- Field screen at each end inside a 7.2 kV vacuum interrupter. It hides the sharp brazed edge where the ceramic tube meets metal.
- Datum: the flat steel surface it mounts on, z = 0, with z running into the tube. The surface is flat out to 54 mm diameter.
- Ceramic tube: 52 mm bore, starting at z = 3.8 at one end and z = 6.3 at the other. The edge to hide is there.
- At one end a cover 40.5 mm across moves along the axis inside this part and must not touch it.
- At the other end a floating screen with a rounded rim, 44.4 mm across, begins at z = 21.8.
- 60 kV impulse: no sharp edge may face the tube's interior.
- It passes a vacuum furnace at up to 900 °C.
- 60,000 a year; the same part serves both ends.

The brazed edges sit up to 6.3 mm from the mounting face, so the shield reaches 11 mm and overlaps the deeper one by 4.7 mm. Its wall is 48 mm across, 2 mm clear of the ceramic.

Now its own rim faces the field. I turn it inward over a 2.5 mm width with 1.2 mm outside radii, so it is almost a half round, and bring the cut edge back behind it, where the field does not reach. The opening is 42.2 mm, which leaves 0.85 mm a side round the moving cover.

At the other end a flange runs out to 54 mm. It fills the flat of the mounting surface and gives room for laser welds.

The material is 304L, 0.6 mm thick, since the shield carries only itself. It is drawn with its flange, the floor is drawn back to form the rolled rim, and the opening is pierced. Electropolishing takes off burrs.

The part in build123d (millimetres):

```python
"""End shield. Its rim is rolled away from the ceramic, with the cut edge sunk behind it; its flange fills the flat of the mounting surface, BACKING_D across.

Here z = 0 is the crown of the rim and z runs towards the mounting surface, which the flange meets at z = 11: the brief's z is 11 less this one.
"""

from build123d import *

CAP_D = 60
CAP_R = 3
BACKING_D = CAP_D - 2 * CAP_R
END_SHIELD_D, END_SHIELD_H, END_SHIELD_T, END_SHIELD_HOLE = 48, 11, 0.6, 42.2
ROLL_W, ROLL_H = 2.5, 1.8  # of the end shield's rim


def half_section(*corners):
    """Sketch to revolve about Z, from corners (r, z) or rounded corners (r, z, radius)."""
    with BuildSketch(Plane.XZ) as sketch:
        with BuildLine():
            Polyline([corner[:2] for corner in corners], close=True)
        make_face()
        for r, z, radius in (corner for corner in corners if len(corner) == 3):
            fillet(sketch.vertices().sort_by_distance((r, z, 0))[0], radius)
    return sketch.sketch


def sheet(t, *corners):
    """Section of a wall, t thick, on the left of a line of corners (r, z) and bends (r, z, inside radius)."""
    points = [Vector(*corner[:2]) for corner in corners]
    normals = [Vector(a.Y - b.Y, b.X - a.X).normalized() for a, b in zip(points, points[1:])]
    near, far = [], []
    for (r, z, *bend), before, after in zip(corners, normals[:1] + normals, normals + normals[-1:]):
        across, left = (before + after) * t / (1 + before.dot(after)), before.cross(after).Z > 0
        near.append((r, z, *(radius + t if left else radius for radius in bend)))
        far.append((r + across.X, z + across.Y, *(radius if left else radius + t for radius in bend)))
    return half_section(*near, *reversed(far))


r, t, flange = END_SHIELD_D / 2, END_SHIELD_T, END_SHIELD_H - END_SHIELD_T
with BuildPart() as part:
    revolve(sheet(t, (END_SHIELD_HOLE / 2, ROLL_H), (r - ROLL_W, ROLL_H, t / 2), (r - ROLL_W, 0, t), (r, 0, t),
                  (r, flange, t), (BACKING_D / 2, flange)), Axis.Z)

result = part.part
```
